Three circuit boards of a satellite lie in a stack, each in a tray of its own, and one tray should serve all three; that makes 36 a year. From the tray's centre, a board of 174 x 103 x 1.6 mm has M3 holes at (±77, ±40) and (±24, ±28) mm, up to nine plugs 7 mm high enter along each long edge at 16 mm pitch, with their undersides level with the board's upper face, and four M4 screws at (±96, ±48) mm clamp the whole stack to an aluminium plate. The lowest board, next to that plate, sheds 11 W in vacuum, from an L-shaped area that spans x = -78 to -13 and y = -5 to 24 mm, through a gap filler 1 mm thick that conducts 3 W/m K.

In vacuum the heat can only leave by conduction and radiation, so the tray is pocketed from solid 6061 in one set-up and painted black.

Under the hot area a seat rises to 5 mm, and the board rests on bosses 6 mm high, which leaves the filler its 1 mm. With about 1,500 mm² the filler costs 11 x 0.001 / (3 x 0.0015) = 2.4 K. The other two boards have 1 mm of free height over the seat, the price of a common part.

The tray is 206 x 110 x 23 mm, with a 2 mm floor and 2.5 mm walls. Its four corners stay solid round the M4 screws, so the clamping force runs down the stack and not through the boards. A 150 mm notch in each long side, from 7.1 mm above the tray's underside to the rim, is wide enough for all nine plugs. It starts 0.5 mm below the board's upper face: a notch level with that face would leave no gap under the plugs, and a board that is 10% thin sets them 0.16 mm lower, so they would strike the wall. Now such a board still has 0.34 mm under its plugs. Inner corners have 4.2 mm radii for the cutter.

The part in CadQuery (millimetres):

```python
"""Tray."""

import cadquery as cq

CLEAR = {2.5: 2.9, 3: 3.4, 4: 4.5, 5: 5.5, 6: 6.6, 10: 11, 12: 13.5}


def corners(x, y):
    return [(x, y), (-x, y), (-x, -y), (x, -y)]


GRID = 48
BOX_FEET = corners(2 * GRID, GRID)
BOX_L = 206
BOX_W = 110
TRAY_H, TRAY_FLOOR, TRAY_WALL, TRAY_POST_R, TRAY_BOSS_H, TRAY_NOTCH = 23, 2, 2.5, 7, 6, 150
BOARD_T = 1.6
PLUG_GAP = 0.5  # under the plugs, as a thin board sets them lower
BOARD_SCREWS = corners(77, 40) + corners(24, 28)
HEAT_SEAT, HEAT_SEAT_R, FILLER_T = [(-78, -5), (-13, -5), (-13, 8), (-36, 8), (-36, 24), (-78, 24)], 4.5, 1  # under the hot area of the lowest board


def pins(points, d, h):
    return cq.Workplane("XY").pushPoints(points).circle(d / 2).extrude(h)


def heat_seat():
    return (
        cq.Workplane("XY")
        .polyline(HEAT_SEAT)
        .close()
        .extrude(TRAY_BOSS_H - FILLER_T)
        .edges("|Z")
        .fillet(HEAT_SEAT_R)
    )


def make_tray():  # the plugs go in through its two notches; the raised seat takes the lowest board's heat to the aluminium plate
    posts = (
        cq.Workplane("XY", origin=(0, 0, TRAY_FLOOR))
        .pushPoints(BOX_FEET)
        .rect(2 * TRAY_POST_R, 2 * TRAY_POST_R)
        .extrude(TRAY_H)
    )
    room = (
        cq.Workplane("XY", origin=(0, 0, TRAY_FLOOR))
        .rect(BOX_L - 2 * TRAY_WALL, BOX_W - 2 * TRAY_WALL)
        .extrude(TRAY_H)
        .cut(posts)
        .edges("|Z")
        .fillet(4.2)
    )
    notches = cq.Workplane("XY", origin=(0, 0, TRAY_BOSS_H + BOARD_T - PLUG_GAP)).box(
        TRAY_NOTCH, BOX_W, TRAY_H, centered=(True, True, False)
    )
    return (
        cq.Workplane("XY")
        .rect(BOX_L, BOX_W)
        .extrude(TRAY_H)
        .edges("|Z")
        .fillet(7)
        .cut(room)
        .cut(notches)
        .union(heat_seat())
        .union(pins(BOARD_SCREWS, 7, TRAY_BOSS_H))
        .cut(pins(BOARD_SCREWS, 3, TRAY_H))
        .cut(pins(BOX_FEET, CLEAR[4], TRAY_H))
    )


result = make_tray()
```
